Design the rear cover of a microscope's plug-in lamp house. A 20 W halogen bulb burns about 32 mm in front of it, for whole working days.

- **Seat:** an opening in the lamp house, 2 mm deep, with a ledge 1 mm wide at its floor. Its outline is a circle of 47.5 mm with a neck 27 mm wide, which runs down to 32 mm below the circle's centre. Corners have a radius of 0.8 mm, and the sides lean in by 1 degree toward the floor.
- The outer face must lie flush with the house's rim.
- Warm air has to get out, but a finger mustn't get in.
- The cover is never removed; the whole lamp house comes off to change the bulb.
- The house is a heat-proof black plastic, PPS with 40 % glass, and the cover should expand with it.
- 2,000 a year.

Heat and a matching expansion decide the material: PPS with 40 % glass, injection moulded. It keeps its shape near a halogen bulb, where ABS would soften.

The cover is a flat plate 2 mm thick, as deep as its seat, so it ends flush. Its outline is 0.1 mm smaller than the opening all round and has the same 1 degree of draft, so it drops in and rests on the ledge, where a heat-proof adhesive holds it.

Five slots of 28 x 2 mm give 5 x 28 x 2 = 280 mm² of vent at the outer face. At 2 mm they are far too narrow for a finger. Their pitch of 3.7 mm leaves bars of 1.7 mm, close to the plate's thickness, so the mould fills them evenly. The slots have draft along the pull.

The gate is on the inner face below the slots, where its mark stands free inside the house. On the rim it would foul the seat. A panel 0.3 mm deep is sunk in the outer face below the vents.

CAD program (OpenSCAD, mm):

```openscad
// Lamp cover.

$fn = 96;

LAMP_D = 50.5;
LAMP_NECK = 30;
LAMP_DROP = 33.5;
LAMP_RIM = 1.5;
VENTS = 5;
VENT_L = 28;
VENT_W = 2;
VENT_PITCH = 3.7;

eps = 0.01;

// n + 1 points from angle a0 to a1
function arc(c, r, a0, a1, n) =
    [for (i = [0:n]) let (a = a0 + (a1 - a0) * i / n) c + r * [cos(a), sin(a)]];

// Counterclockwise keyhole, drawn in by d with its arc centres kept
function keyhole_outline(inset, d, fillet = 0.8) =
    let (
        r = LAMP_D / 2 - inset,
        x = LAMP_NECK / 2 - inset,
        y = LAMP_DROP - inset,
        neck_x = x + fillet,
        neck_y = sqrt(pow(r + fillet, 2) - pow(neck_x, 2)),  // where the neck meets the round
        a = atan2(neck_y, neck_x),
        n = $fn / 4,
        n_round = 2 * $fn,
        step = (180 + 2 * a) / n_round
    )
    concat(
        arc([fillet - x, fillet - y], fillet - d, 180, 270, n),
        arc([x - fillet, fillet - y], fillet - d, 270, 360, n),
        arc([neck_x, -neck_y], fillet + d, 180, 180 - a, n),
        arc([0, 0], r - d, step - a, 180 + a - step, n_round - 2),
        arc([-neck_x, -neck_y], fillet + d, a, 0, n)
    );

// Full size at z0, narrowing towards z1
module keyhole(inset, z0, z1, draft) {
    points = [
        for (z = [min(z0, z1), max(z0, z1)])
            for (p = keyhole_outline(inset, abs(z - z0) * tan(draft)))
                [p[0], p[1], z]
    ];
    n = len(points) / 2;
    polyhedron(
        points = points,
        faces = concat(
            [[for (i = [0:n - 1]) i]],
            [[for (i = [0:n - 1]) 2 * n - 1 - i]],
            [for (i = [0:n - 1]) [i, n + i, n + (i + 1) % n]],
            [for (i = [0:n - 1]) [i, n + (i + 1) % n, (i + 1) % n]]
        ),
        convexity = 4
    );
}

// Sinks a convex outline below z = 0, narrowing with depth
module pocket(depth, draft) {
    hull() {
        linear_extrude(eps)
            children();
        translate([0, 0, -depth])
            linear_extrude(eps)
                offset(delta = -depth * tan(draft))
                    children();
    }
}

module vents() {
    for (i = [0:VENTS - 1])
        translate([0, 1 + (i - (VENTS - 1) / 2) * VENT_PITCH, 2])
            pocket(3, 1)
                square([VENT_L, VENT_W], center = true);
}

y0 = 4 - LAMP_DROP;
y1 = -17;

module recess() {
    translate([0, (y0 + y1) / 2, 2])
        pocket(0.3, 3)
            offset(r = 1)
                offset(delta = -1)
                    square([22, y1 - y0], center = true);
}

module cover() {
    difference() {
        keyhole(LAMP_RIM + 0.1, 2, 0, 1);
        vents();
        recess();
    }
}

cover();
```
